One of two links that pull up the gripping cam of a plate clamp, this one also works the lock; it carries 10.6 kN at proof load. With the clamp closed, and measured from the lower pin (11.8 mm) with x right and y up, the upper pin (13.8 mm) is at (-36.2, 103.0) and a spring anchor with a 6 mm stem at (26.3, -6.0). Seen from the link, a fixed 20 mm collar travels round the lower pin at 22.5 mm radius, from 220° to 143°, where the link must stop on it. To hold the jaw open, a pawl tip of 5 mm radius comes to rest centred on (37.8, 37.3), its arm pointing along -76°, and must not slip back. There is 7 mm of room between fork and side plate, and a recess of 17.6 mm radius round the upper pin. 3,000 a year, oiled, outdoors.

Everything here lies in one plane, so the link is a flat profile: 6 mm 42CrMo4, laser-cut, bores reamed to 12 and 14 mm, hardened and tempered, then blackened. That leaves 1 mm of the 7 mm room.

The lower end has a radius of 11.5 mm, which passes the collar with 1 mm to spare. A hollow of 11 mm radius above it meets the collar at the end of travel. The upper end's 17 mm radius fits the fork's recess.

For the pawl there is a flat ledge whose normal stands 7° off the pawl's arm. The tip has then passed its dead centre, so a push from the link drives it against the small lug and not back. A toe carries the anchor's hole, countersunk for a flush rivet head.

Above the ledge the waist is about 20 mm wide and 5 mm off the line between the pins: 10,600/120 + 10,600 × 5/400 = 220 MPa.

CAD program (OpenSCAD, mm):

```openscad
// Front link.

$fn = 96;
eps = 0.01;

function polar(radius, angle) = radius * [cos(angle), sin(angle)];
function bearing(v) = atan2(v.y, v.x);

BODY_PINS = [[-41.5, 127.5], [42, 130]];
BODY_PIN_D = 18;
SHACKLE = [0, 146];
SHACKLE_D = 14;
PIVOT = [19, 28.5];
TAIL = 22.5;
TAIL_ANGLE = 40;
TAIL_R = 11.5;
LINK_PIN_D = 12;
CAM_OPEN = 74; // degrees: locked 24 mm open
CAM_STOP = 77; // degrees: at the end of a 28 mm stroke
SPACER_D = 20;
HEAD_R = 17;
TOE = [62.5, 37];
TOE_R = 6.5;
LINK_T = 6;
LINK_PIN = PIVOT + polar(TAIL, TAIL_ANGLE);
LINK_L = norm(SHACKLE - LINK_PIN);
SHAFT = [65, 92];
LEVER_TURN = 172;
PAST_CENTRE = 7;
LUG = 80; // degrees that the ledge's lug reaches round the pawl's tip
LUG_R = 2; // the lug's radius
PAWL_L = 39.5;
PAWL_R = 5;
HEEL = polar(35, 9.5);
RIVET_D = 6;
RIVET_HEAD_D = 9;

// With the cam turned open so far: the link pin's place and the links' slant.
function linkage(turn) =
    let (pin = PIVOT + polar(TAIL, TAIL_ANGLE - turn))
    [pin, asin(pin.x / LINK_L)];

// The point of the closed link that lies at this place of the body once the cam is turned open so far.
function on_link(place, turn) =
    let (
        link = linkage(turn),
        arm = place - link[0]
    )
    LINK_PIN + polar(norm(arm), bearing(arm) + SLANT - link[1]);

SLANT = linkage(0)[1];
STRUT = BODY_PINS[1] - SHAFT;
REACH = BODY_PIN_D / 2 + PAWL_R; // locked closed, the crank's heel lies against this body pin
PAWL_CLOSED = bearing(STRUT) - bearing(HEEL)
    - acos((pow(norm(STRUT), 2) + pow(norm(HEEL), 2) - pow(REACH, 2)) / (2 * norm(STRUT) * norm(HEEL)));

// Points round a chain of [centre, radius] arcs joined by tangent lines, counterclockwise; a negative radius is hollow.
function outline(arcs) =
    let (
        n = len(arcs),
        outs = [
            for (i = [0 : n - 1])
                let (a = arcs[i], b = arcs[(i + 1) % n], v = b[0] - a[0])
                bearing(v) - acos((a[1] - b[1]) / norm(v))
        ]
    )
    [
        for (i = [0 : n - 1])
            let (
                centre = arcs[i][0],
                radius = arcs[i][1],
                start = outs[(i + n - 1) % n],
                turn = outs[i] - start,
                sweep = radius > 0 ? (turn + 720) % 360 : -((720 - turn) % 360),
                steps = max(1, ceil(abs(sweep) / 360 * $fn))
            )
            for (j = [0 : steps])
                centre + polar(radius, start + sweep * j / steps)
    ];

// The front link's toe, and the flat ledge that the pawl presses on; locked open, its tip lies past dead centre, against a lug.
function ledge() =
    let (
        seat = on_link(SHAFT + polar(PAWL_L, PAWL_CLOSED - LEVER_TURN), CAM_OPEN),
        down = PAWL_CLOSED - LEVER_TURN + PAST_CENTRE + SLANT - linkage(CAM_OPEN)[1],
        corner = seat + polar(PAWL_R + 4, down) + polar(7, down + 90),
        lug = seat + polar(PAWL_R + LUG_R, down - LUG) + polar(LUG_R, down - LUG - 90)
    )
    [[TOE, TOE_R], [[99, 45], -26], [corner, 4], [seat, -PAWL_R], [lug, LUG_R], [[52, 100], -19]]; // above the toe

function link_outline() =
    let (
        along = polar(1, 90 + SLANT),
        left = polar(1, 180 + SLANT),
        neck = [for (side = [-22, 22]) [SHACKLE - along * 21 + left * side, -12]],
        stop = [on_link(PIVOT, CAM_STOP) + left, -SPACER_D / 2 - 1] // meets the cam spacer, fully open
    )
    concat([[LINK_PIN, TAIL_R]], ledge(), [neck[0], [SHACKLE, HEAD_R], neck[1], stop]);

module hole(place, d) {
    translate([place.x, place.y, -eps])
        cylinder(h = LINK_T + 2 * eps, d = d);
}

module csk_hole(place, d, head_d) {
    depth = (head_d - d) / 2; // 90 degree countersink
    hole(place, d);
    translate([place.x, place.y, LINK_T - depth])
        cylinder(h = depth + eps, d1 = d, d2 = head_d + 2 * eps);
}

translate([-LINK_PIN.x, -LINK_PIN.y, 0])
    difference() {
        linear_extrude(height = LINK_T)
            polygon(outline(link_outline()));
        hole(LINK_PIN, LINK_PIN_D);
        hole(SHACKLE, SHACKLE_D);
        csk_hole(TOE, RIVET_D, RIVET_HEAD_D);
    }
```
